- **Job:** hold a 3 mL laboratory sample in plain view, with at least 1 mL more free below the neck.
- **Datum:** the rim's top face.
- **Cap:** 13-425 thread, 2.12 mm pitch, single start, right hand. The neck needs 12.9 mm over the crests, 11.4 mm at the root, and a shoulder 8 mm down. Closed, the cap's thread lies 0.75 to 5.25 mm below the rim and its mouth 6.05 mm below.
- **Seal:** a soft flat disc, 12 mm across, in an 11.7 mm recess. The rim presses 0.25 mm into it at about 200 N and must be the only stop.
- **Room:** 15.5 mm rack holes; 49 mm below the rim.
- **Access:** a straight tool 7 mm wide reaches the bottom.
- **Stability:** stands empty on a 10 degree slope with the 0.75 g lined cap, centred near rim level.
- **Environment:** solvents, -40 °C, steam at 121 °C.
- **Mass:** 6 g at most, with the lined cap.
- **Quantity:** 2,000,000 a year.

The rack hole and the fill settle the body. Tubing of 15 × 1 mm has 133 mm² of bore, so 33.6 mm of straight length holds about 4.4 mL. The whole vial is 44 mm high and weighs about 5.2 g, which with the lined cap comes to just under 6 g.

I choose borosilicate 3.3 because it is clear and withstands solvents and steam. Tubing is formed in the flame, its neck tooled on a mandrel, then annealed. That calls for a shape of revolution with rounded corners.

The mouth is 8 mm, which passes the tool and leaves a 1.7 mm lip. After its edges are rounded, 0.9 mm of flat presses on the disc. The thread, drawn as a plain 13.15 mm band, starts 1.6 mm below the rim, so it stays clear of the end of the cap's thread.

The bottom is dished by 0.3 mm so that it cannot rock. A 1.2 mm heel radius leaves a tipping edge at 6.3 mm; with the centre of mass about 25 mm up, the vial tips at 14 degrees.

The model, in CadQuery:

```python
"""Vial, upright on Z = 0. The rim's top face, the brief's datum, is at Z = 44."""

import cadquery as cq

BODY_D = 15
WALL = 1
VIAL_H = 44
HEEL_R = 1.2
FOOT_D = 11  # the ring that it stands on
DISH_D = 6
DISH_H = 0.3  # the bottom is pushed up, so that it can't rock
DISH_R = 3
SHOULDER_H = 0.4  # rise of the shoulder's cone
SHOULDER_R = 1.5
MOUTH_D = 8
GLAZE_R = 0.3  # fire-polished edges of rim and thread
LEAD_IN = 0.5  # rounding of the mouth's inner edge
THREAD_D = 13.15
THREAD_H = 4.6  # just over two turns
NECK_D = 11.4  # the thread's root
NECK_H = 8  # rim to shoulder
LIP_H = 1.6  # rim to the first crest, so that only the liner stops the cap
FLANK_H = 0.4  # root to crest, along the axis
SHOULDER_Z = VIAL_H - NECK_H
NECK_THREAD_TOP = VIAL_H - LIP_H
NECK_THREAD_END = NECK_THREAD_TOP - THREAD_H
VIAL_OUTSIDE = [
    (0, DISH_H, 0),
    (DISH_D / 2, DISH_H, DISH_R),
    (FOOT_D / 2, 0, DISH_R),
    (BODY_D / 2, 0, HEEL_R),
    (BODY_D / 2, SHOULDER_Z - SHOULDER_H, SHOULDER_R),
    (NECK_D / 2, SHOULDER_Z, WALL / 2),
    (NECK_D / 2, NECK_THREAD_END - FLANK_H, GLAZE_R),
    (THREAD_D / 2, NECK_THREAD_END, GLAZE_R),
    (THREAD_D / 2, NECK_THREAD_TOP, GLAZE_R),
    (NECK_D / 2, NECK_THREAD_TOP + FLANK_H, GLAZE_R),
    (NECK_D / 2, VIAL_H, GLAZE_R),
]
VIAL_INSIDE = [
    (0, DISH_H + WALL, 0),
    (DISH_D / 2, DISH_H + WALL, DISH_R),
    (BODY_D / 2 - WALL, WALL, WALL),
    (BODY_D / 2 - WALL, SHOULDER_Z - SHOULDER_H - WALL, WALL),
    (MOUTH_D / 2, SHOULDER_Z, 2 * WALL),
    (MOUTH_D / 2, VIAL_H, LEAD_IN),
]

corners = VIAL_OUTSIDE + VIAL_INSIDE[::-1]
profile = cq.Sketch().polygon([c[:2] for c in corners + corners[:1]])
for x, z, r in corners:
    if r > 0:
        corner = cq.selectors.NearestToPointSelector((x, z, 0))
        profile = profile.reset().vertices(corner).fillet(r)
profile.reset()

vial = cq.Workplane("XZ").placeSketch(profile).revolve(360, (0, 0, 0), (0, 1, 0))

result = vial
```
